The last gear of a side-brush drive in a robot vacuum also holds the brush, which the owner pushes in from below and pulls off by hand. Heights count from the top face of its plain bearing.

- Bearing: bore 10.6 mm at the top, narrowing by 0.6° a side, down to −8.3 mm. Below it a felt ring with a 10 mm hole wipes the shaft.
- Driving pinion: acetal, module 0.5, 12 teeth, shift +0.3, 13.0 mm away, heights 0 to 3.5 mm. Ratio 40:12.
- A stop above stands at 3.25 mm.
- Brush: 5 mm square, its shoulder at −12.95 mm. Two sprung barbs on opposite faces stand out 0.7 mm and catch at −3.05 mm. Their tips reach 0 mm.
- The brush must fit whichever way round its square goes in.
- 150 rpm; 0.03 N·m, peak 0.15 N·m.
- Hair and dust below; 400,000 a year.

Gear, shaft and brush socket become one nylon moulding, which also runs well against the acetal pinion.

The wheel has 40 teeth of module 0.5 with a shift of −0.3, and is 3 mm wide, which leaves 0.2 mm under the stop. At the peak the teeth carry 0.15/0.010 = 15 N, or about 29 MPa at the root with a form factor of 0.35.

The shaft starts at 10.4 mm and tapers by 0.6° like its bearing, so the play stays at 0.2 mm all the way down. It ends at the brush's shoulder.

Inside, a 5.2 mm square takes the torque and widens slightly toward its mouth, which helps both the brush and the mould's core. Above the catch height the hole becomes a cross, 0.7 mm wider on all four sides. The barbs therefore find a ledge in any of four positions. The cross is open at the top, so a second core pin forms it and meets the first at the ledge. About 1 mm of wall remains at its corners.

CAD program (CadQuery, mm):

```python
"""Side output gear. Its hollow shaft takes the brush's square, whose barbs catch on a ledge whichever way round it goes in.

Here z counts up from the floor under the robot; the bearing's top face lies at z = 27.05, and the wheel is drawn 0.05 above it.
"""

import math
import cadquery as cq

FINE_DRAFT = 0.6
RUN = 0.2
PRESSURE, BACKLASH = 20, 0.06
SIDE_WHEEL = (0.5, 40, -0.3)
HUB_D, SQUARE = 10.4, 5  # the brush drives' hollow shafts, and the brushes' square
BRUSH_TOP = 14.1
CATCH_Z = 24
SIDE_GEAR_Z = 27.1
SIDE_RISE = 3.2
BARB = 0.7


def teeth(gear, z):
    """Involute spur teeth; one of them points along x."""
    module, count, shift = gear
    pressure, pitch = math.radians(PRESSURE), module * count / 2
    base, root, tip = pitch * math.cos(pressure), pitch - module * (1.25 - shift), tip_radius(gear)
    involute = lambda angle: math.tan(angle) - angle
    half = (module * (math.pi / 2 + 2 * shift * math.tan(pressure)) - BACKLASH) / 2 / pitch + involute(pressure)
    low = max(root, base)
    middle = 0.6 * low + 0.4 * tip

    def at(r, k, side):
        angle = 2 * math.pi * k / count + side * (half - involute(math.acos(min(base / r, 1))))
        return r * math.cos(angle), r * math.sin(angle)

    outline = cq.Workplane("XY", origin=(0, 0, z)).moveTo(*at(root, 0, -1))
    for k in range(count):
        if k:
            outline = outline.lineTo(*at(root, k, -1))
        if low > root:
            outline = outline.lineTo(*at(low, k, -1))
        outline = (
            outline.threePointArc(at(middle, k, -1), at(tip, k, -1))
            .lineTo(*at(tip, k, 1))
            .threePointArc(at(middle, k, 1), at(low, k, 1))
        )
        if low > root:
            outline = outline.lineTo(*at(root, k, 1))
    return outline.close()


def tip_radius(gear):
    module, count, shift = gear
    return module * (count / 2 + shift + (0.9 if shift > 0 else 1))


def square(z0, z1, long=0):
    """The brush's square at z0, which widens by the fine draft toward z1."""
    size = SQUARE + RUN + 2 * abs(z1 - z0) * math.tan(math.radians(FINE_DRAFT))
    return (
        cq.Workplane("XY", origin=(0, 0, z1))
        .rect(size + 2 * long, size)
        .extrude(z0 - z1, taper=FINE_DRAFT)
    )


top = SIDE_GEAR_Z + SIDE_RISE - RUN
hub_end = HUB_D / 2 - (SIDE_GEAR_Z - BRUSH_TOP) * math.tan(math.radians(FINE_DRAFT))

wheel = teeth(SIDE_WHEEL, SIDE_GEAR_Z).extrude(top - SIDE_GEAR_Z)
hub = (
    cq.Workplane("XZ")
    .polyline([(0, BRUSH_TOP), (hub_end, BRUSH_TOP), (HUB_D / 2, SIDE_GEAR_Z), (0, SIDE_GEAR_Z)])
    .close()
    .revolve(360, (0, 0), (0, 1))
)
barbs = square(CATCH_Z, top + 1, BARB)

result = (
    wheel.union(hub)
    .cut(square(CATCH_Z, BRUSH_TOP - 1))
    .cut(barbs)
    .cut(barbs.rotate((0, 0, 0), (0, 0, 1), 90))
)
```
